Telescopic columns hang under a robot's floor plate. Your part fixes the outer tube of one column to that plate.

Take the plate's top face as z = 0. The plate is 8 thick, with a 66.4 mm hole for the column and four M5 threads on a 76 circle. The tube is aluminium, 60 outside with a thin wall, and runs from 122 above to 174 below. It must not be drilled or squeezed, because other tubes slide inside it with 0.1 of play. The next column stands 120 away.

When somebody pushes the lowered cameras, the column loads this joint with 60 N m. Tube and plate must end up square to each other. What shows from below, through a narrow gap round the tube, must be black. Dry indoor air. We build 240 a year.

Screws or a clamp would spoil the tube's bore, so the tube is bonded. The bore is 60.1 for a thin glue film, and the sleeve is 25 long: 3 below the plate's face and 22 above. Under 60 N m the peak pressure on the film is about 6 x 60,000 / (60 x 25²) = 9.6 MPa, which retaining compound bears. The bore alone does not hold the tube square: 0.1 of play over 25 lets it lean by 0.2 degrees, which is 0.7 at its lower end. So the tube is bonded in a fixture. Below the flange it rests in two V-blocks 140 apart, under straps too light to squeeze it, and the flange's underside is held against a face square to them until the compound has set. A stop at the tube's lower end sets the 174. With blocks and face true to 0.05 over those 140, the tube leans by 0.02 degrees at most, which is 0.06 at its lower end.

The hub is 66 across, a wall of about 3, and its lower 3 mm drops into the plate's hole. The flange is 86 x 5. An M5 cap head of 8.5 on the 76 circle then clears the hub by 0.75 and stays inside the rim. The most loaded screw sees less than 500 N, which is little for M5. Two such flanges at 120 keep 34 between them.

Turned from thick 6061-T6 tube, which saves boring out a solid bar, though about two thirds of the tube still goes to chips. It is anodised black except in the bore, where the glue goes.

The part in build123d (millimetres):

```python
"""Column flange."""

import math
from typing import NamedTuple
from build123d import *

COLUMN_D = 60
COLUMN_FLANGE_D, COLUMN_PCD, COLUMN_HUB, COLUMN_FLANGE_T = 86, 76, 66, 5
PZ = (0, 0, 1)
NZ = (0, 0, -1)
CUT = Mode.SUBTRACT
CLEARANCE = {3: 3.4, 4: 4.5, 5: 5.5, 6: 6.6, 8: 9}
POINT = 0.3  # depth of a 118 degree drill point, in diameters


def put(at, z=PZ, x=None):
    """A place whose z axis points along z."""
    return Location(Plane(at, x_dir=x, z_dir=z))


def polar(r, degrees):
    return r * math.cos(math.radians(degrees)), r * math.sin(math.radians(degrees))


def ring_of(pcd, count, first=45):
    return [polar(pcd / 2, first + 360 * k / count) for k in range(count)]


def outline(points, plane=Plane.XY):
    """A sketch through corners (u, v) or (u, v, radius)."""
    with BuildSketch(plane) as sketch:
        corners = [p[:2] for p in points]
        turning = sum(a[0] * b[1] - a[1] * b[0] for a, b in zip(corners, corners[1:] + corners[:1]))
        Polygon(*(corners if turning > 0 else corners[::-1]), align=None)
        for u, v, radius in (p for p in points if len(p) > 2 and p[2]):
            fillet(sketch.vertices().sort_by_distance((u, v, 0))[0], radius)
    return sketch.sketch


def broken(steps):
    """The steps (diameter, z) of a turned face; a third number chamfers that corner."""
    points, out = [Vector(s[0] / 2, s[1]) for s in steps], []
    for k, (step, p) in enumerate(zip(steps, points)):
        if len(step) > 2:
            out += [p + (points[(k + way) % len(points)] - p).normalized() * step[2] for way in (-1, 1)]
        else:
            out.append(p)
    return [(round(p.X, 4), round(p.Y, 4)) for p in out]


def turned(steps, mode=Mode.ADD):
    """Revolves a closed run of steps about z."""
    revolve(outline(broken(steps), Plane.XZ), Axis.Z, mode=mode)


class Bore(NamedTuple):
    """A drilled hole, with what is done to it afterwards."""
    at: Vector
    along: Vector
    d: float
    depth: float
    through: bool = True
    tap: float = 0
    ream: float = 0
    finished: float = 0
    sink: float = 0


def on_face(points, along, level):
    """Points (u, v) of the face at that level, u and v being the other two axes in their order."""
    k = [abs(c) for c in along].index(1)
    return [Vector(*p[:k], level, *p[k:2]) for p in points]


def plain(d, points, along, level, depth, through=True):
    return [Bore(p, Vector(along), d, depth, through) for p in on_face(points, along, level)]


def clear(m, points, along, level, depth, sunk=False):
    """Clearance holes for screws of size m; the countersink takes an ISO 10642 head."""
    return [b._replace(sink=2.24 * m * sunk) for b in plain(CLEARANCE[m], points, along, level, depth)]


def drill(bores):
    cutters = []
    for b in bores:
        wide, start = (b.tap or b.ream or b.d) / 2, -0.3 if b.sink else -0.01
        side = [(b.sink / 2 - start, start), (wide, b.sink / 2 - wide)] if b.sink else [(wide, start)]
        if b.through:
            side += [(wide, b.depth + 0.01), (0, b.depth + 0.01)]
        else:
            side += [(wide, b.finished), (b.d / 2, b.finished)] * bool(b.finished) + [(b.d / 2, b.depth), (0, b.depth + POINT * b.d)]
        section = Face(Wire.make_polygon([(r, 0, z) for r, z in [(0, start), *side]]))
        cutters.append(put(b.at, b.along) * Solid.revolve(section, 360, Axis.Z))
    add(cutters, mode=CUT)


# The bore leaves 0.1 for the glue; a fixture holds the tube square to the underside, z = 0, until it has set.
COLUMN_FLANGE_STEPS = [(COLUMN_D + 0.1, -3, 0.5), (COLUMN_HUB, -3, 0.5), (COLUMN_HUB, 0), (COLUMN_FLANGE_D, 0), (COLUMN_FLANGE_D, COLUMN_FLANGE_T, 0.5),
                       (COLUMN_HUB, COLUMN_FLANGE_T), (COLUMN_HUB, 22, 0.5), (COLUMN_D + 0.1, 22, 0.5)]
COLUMN_FLANGE_HOLES = clear(5, ring_of(COLUMN_PCD, 4), NZ, COLUMN_FLANGE_T, COLUMN_FLANGE_T)

with BuildPart() as flange:
    turned(COLUMN_FLANGE_STEPS)
    drill(COLUMN_FLANGE_HOLES)

result = flange.part
```
